- A drone's motor is bolted through the end of its thin-walled arm tube. This part must keep the screws from crushing the tube.
- Tube: 25 mm outside, 22 mm bore, aluminium, cut square. Its end face is the datum.
- Two vertical M4 screws cross the tube's axis, 8 and 44 mm in from the end.
- Three motor leads, 3 mm thick, come out through the tube's end and must pass beside the screws without chafing.
- The motor pulls upward with 34 N and vibrates.
- Every gram counts: this sits at the arm's tip.
- It stays in the tube for good.
- 480 a year.

The tube needs support only where the screws squeeze it. I turn the plug from 6061-T6 bar, 21.7 mm across, which leaves a thin gap in the 22 mm bore for adhesive. It goes 48 mm deep.

Each screw gets a solid land reaching 4 mm past its axis on the inner side. Between the lands, from 12 to 40 mm deep, everything is turned away to a 4 mm core, which saves 21 g. The core keeps the lands at the right spacing while the plug is bonded.

Two 7 mm passages run lengthwise, 6.5 mm either side of the axis. One takes two leads and the other takes one, and 0.75 mm of metal remains between passage and screw hole. Their outer mouths are countersunk to 8 mm to spare the insulation. Their other edges, 12, 40 and 48 mm deep, could chafe through the leads' braided sleeve as the motor vibrates if they were left sharp, so each has a 0.2 mm chamfer. At the chamfered inner end this leaves 0.25 mm of the 0.45 mm wall, so take no more. A 24.5 mm flange, 2 mm thick, covers the tube's cut edge and sets the depth. The cross holes are drilled in a jig.

The part in build123d (millimetres):

```python
"""Tube plug. The tube's end face is z = 0, with +z pointing out of the tube; the vertical screws run along x.
The motor leads wear a braided sleeve through its passages; the sleeve is left off"""

from build123d import *

MOTOR_RADIUS = 600
M4_CLEAR = 4.5
TUBE_D = 25
TUBE_TO = 626
SLEEVE_D = 21.7
SLEEVE_FLANGE_D, SLEEVE_FLANGE, SLEEVE_EDGE = 24.5, 2, 0.4
TIP_L, PASSAGE_AT, PASSAGE_D, PASSAGE_MOUTH = 48, 6.5, 7, 8  # solid under the mount's screws, with the leads beside them
TIP_LAND, WAIST_D = 4, 4  # turned away between the screws
PASSAGE_EDGE = 0.2  # eases the passages' edges inside the tube; the wall at the inner end allows no more
MOUNT_BOLTS = 36
LOW, HIGH = (Align.CENTER, Align.CENTER, Align.MIN), (Align.CENTER, Align.CENTER, Align.MAX)
MOUNT_POINTS = [(-MOUNT_BOLTS / 2, 0), (MOUNT_BOLTS / 2, 0)]
TIP_HOLES = [TUBE_TO - MOTOR_RADIUS - x for x, y in MOUNT_POINTS]
WAIST = (min(TIP_HOLES) + TIP_LAND, max(TIP_HOLES) - TIP_LAND)


def spigot(length, holes):
    """Goes into a tube's end, up to a flange that covers the cut edge."""
    with BuildPart() as body:
        Cylinder(SLEEVE_D / 2, length, align=HIGH)
        Cylinder(SLEEVE_FLANGE_D / 2, SLEEVE_FLANGE, align=LOW)
        ends = body.edges().filter_by(GeomType.CIRCLE).group_by(Axis.Z)
        chamfer(ends[0] + ends[-1], SLEEVE_EDGE)
        with BuildSketch(Plane.YZ):
            with Locations(*[(0, -z) for z in holes]):
                Circle(M4_CLEAR / 2)
        extrude(amount=TUBE_D, both=True, mode=Mode.SUBTRACT)
    return body.part


def ring(outside, bore, z, height):
    with BuildPart() as body:
        with BuildSketch(Plane.XY.offset(z)):
            Circle(outside / 2)
            Circle(bore / 2, mode=Mode.SUBTRACT)
        extrude(amount=height)
    return body.part


with BuildPart() as plug:
    add(spigot(TIP_L, TIP_HOLES))
    add(ring(TUBE_D, WAIST_D, -WAIST[1], WAIST[1] - WAIST[0]), mode=Mode.SUBTRACT)
    with Locations((0, -PASSAGE_AT, SLEEVE_FLANGE), (0, PASSAGE_AT, SLEEVE_FLANGE)):
        CounterSinkHole(PASSAGE_D / 2, PASSAGE_MOUTH / 2, counter_sink_angle=90)
    chamfer(plug.edges().filter_by(GeomType.CIRCLE).filter_by(lambda e: abs(e.radius - PASSAGE_D / 2) < 0.01 and e.center().Z < 0), PASSAGE_EDGE)

result = plug.part
```
